Holds the upper ball nut of a robot's vertical shaft over the arm's frame. Heights are from the frame's pillar tops; angles are about the shaft, from the direction of the elbow.

- Frame: 74 mm bore, open at 0, and M4 threads in four pillars on an 84 mm circle, at 0, 125, 180 and 235°.
- Nut, from above: 48 mm body, 64 mm flange seated at +17, six M4 on 56 mm. It must line up with another nut in the frame.
- A belt pulley hangs under the nut on a 39 mm neck. Its flanges are 49 mm across and reach up to +0.5.
- Its belt fills −11.5 to −1.5. The two runs leave at −7.5°, about 21 mm to each side of the axis.
- A plastic hood closes over the frame. From 0 to +8 its inner walls stand about 46 mm from the axis, at 90 and 270°.
- Axial load 500 N, either way.
- Volume: 600 a year.

Two nuts on one shaft bind unless they line up, so the frame's bore must position this nut. A 73.98 mm pilot, 5 mm deep, does that, and it is turned in one chucking with the 48 mm bore for the nut. 6061 bar suits a round part with two such fits.

An 8 mm flange rests on the four pillars, which stand all round the pilot, so the 500 N does not tip it. Above it a 67 mm neck rises to +17 and takes the nut's six screws in threads 12 mm deep.

The pilot reaches down into the belt's height. Its inside is therefore opened to 58 mm round the pulley, and two notches 8 mm wide let the belt out. A recess, 52 mm across and 2 deep, clears the pulley's upper flange. The flange has two flats, 80 mm apart, because a full 93 mm round would foul the hood's walls.

The model, in FreeCAD:

```python
"""Nut housing."""

import math
import FreeCAD as App
import Part
from FreeCAD import Vector

ARM2 = 275
PITCH = {3: 0.5, 4: 0.7, 5: 0.8, 6: 1, 8: 1.25, 10: 1, 12: 1, 16: 1, 27: 1.5, 36: 1.5}
CLEAR = {3: 3.4, 4: 4.5, 5: 5.5, 6: 6.6, 8: 9}
LEAD_IN = 0.5  # chamfer on bores and spigots
FINE_FIT = 0.02
RUN_OUT = 3
SEAM = 286  # the pillar tops, z = 0 in this model; this height and those in SCREW_NUT and LIFT_BELT count from the table the robot stands on
NUT_BODY = 48
NUT_PCD = 56
NUT_ROOM = 67
SCREW_NUT = dict(end=295, seat=303, high=330, low=291, top=336, pcd=31)
HOUSING_D, HOUSING_FLATS, HOUSING_T, HOUSING_PCD, HOUSING_ANGLES = 93, 80, 8, 84, (0, 125, 180, 235)  # its pillars stand all round the pilot
HOUSING_PILOT = 74
HOUSING_SPIGOT = 5
HOUSING_PILOT_BORE = 58
HOUSING_RECESS = (52, 2)  # over the screw pulley's upper flange
BELT_WAY_Y, BELT_WAY_W = 21.5, 8  # the J3 belt leaves through two notches in the pilot
BELT_PITCH = 3
LIFT_BELT = dict(small=24, large=48, teeth=175, width=10, z=279.5)  # pulls 77 N at J3's peak
MOTOR_Y = 27


def ring(pcd, count, start=0):
    return at_angles(pcd, [start + 360 * k / count for k in range(count)])


def at_angles(pcd, angles):
    return [(pcd / 2 * math.cos(math.radians(a)), pcd / 2 * math.sin(math.radians(a))) for a in angles]


def pitch_r(teeth):
    return teeth * BELT_PITCH / (2 * math.pi)


def span(belt):
    """The distance between two pulleys at which their belt is taut."""
    step, rest = pitch_r(belt["large"]) - pitch_r(belt["small"]), (belt["teeth"] - (belt["large"] + belt["small"]) / 2) * BELT_PITCH
    centres = rest / 2
    for _ in range(20):
        lean = math.asin(step / centres)
        centres = (rest / 2 - step * lean) / math.cos(lean)
    return centres


def belted(start, belt, y):
    return start[0] + math.sqrt(span(belt) ** 2 - (y - start[1]) ** 2), y


QUILL = (-ARM2, 0)
J3_MOTOR = belted(QUILL, LIFT_BELT, -MOTOR_Y)
NUT_SCREWS, HOUSING_SCREWS = ring(NUT_PCD, 6, 30), at_angles(HOUSING_PCD, HOUSING_ANGLES)


def disc(d, z0, z1, at=(0, 0)):
    return Part.makeCylinder(d / 2, z1 - z0, Vector(*at, z0))


def seat(d, mouth, floor):
    """A bore with a lead-in at its mouth."""
    lead_in = Part.makeCone(d / 2, d / 2 + LEAD_IN, LEAD_IN, Vector(0, 0, mouth - LEAD_IN))
    return [disc(d, floor, mouth), lead_in]


def tapped(size, mouth, depth, at):
    """A blind thread at its major diameter, drilled some pitches deeper."""
    end = mouth - depth
    floor = end - RUN_OUT * PITCH[size]
    return [disc(size, end, mouth, at), disc(size - PITCH[size], floor, mouth, at)]


def belt_ways():
    """The two notches in the nut housing's pilot."""
    heading = math.degrees(math.atan2(J3_MOTOR[1], J3_MOTOR[0] - QUILL[0]))
    ways = []
    for side in (1, -1):
        corner = Vector(0, side * BELT_WAY_Y - BELT_WAY_W / 2, -HOUSING_SPIGOT)
        way = Part.makeBox(HOUSING_D / 2, BELT_WAY_W, HOUSING_SPIGOT, corner)
        ways.append(way.rotated(Vector(0, 0, 0), Vector(0, 0, 1), heading))
    return ways


top = SCREW_NUT["seat"] - SEAM

pilot = disc(HOUSING_PILOT - FINE_FIT, -HOUSING_SPIGOT, 0)
pilot = pilot.makeChamfer(LEAD_IN, [e for e in pilot.Edges if abs(e.CenterOfMass.z + HOUSING_SPIGOT) < 0.01])
flats = Part.makeBox(2 * HOUSING_D, HOUSING_FLATS, HOUSING_T, Vector(-HOUSING_D, -HOUSING_FLATS / 2, 0))
plate = disc(HOUSING_D, 0, HOUSING_T).common(flats)
housing = plate.fuse([pilot, disc(NUT_ROOM, HOUSING_T, top)]).removeSplitter()

housing = housing.cut(seat(NUT_BODY, top, -HOUSING_SPIGOT))
housing = housing.cut(disc(HOUSING_PILOT_BORE, -HOUSING_SPIGOT, 0))
housing = housing.cut(disc(HOUSING_RECESS[0], -HOUSING_SPIGOT, HOUSING_RECESS[1]))
housing = housing.cut(belt_ways())
housing = housing.cut([disc(CLEAR[4], 0, HOUSING_T, p) for p in HOUSING_SCREWS])
for p in NUT_SCREWS:
    housing = housing.cut(tapped(4, top, 12, p))

result = housing.removeSplitter()
Part.show(result)
```
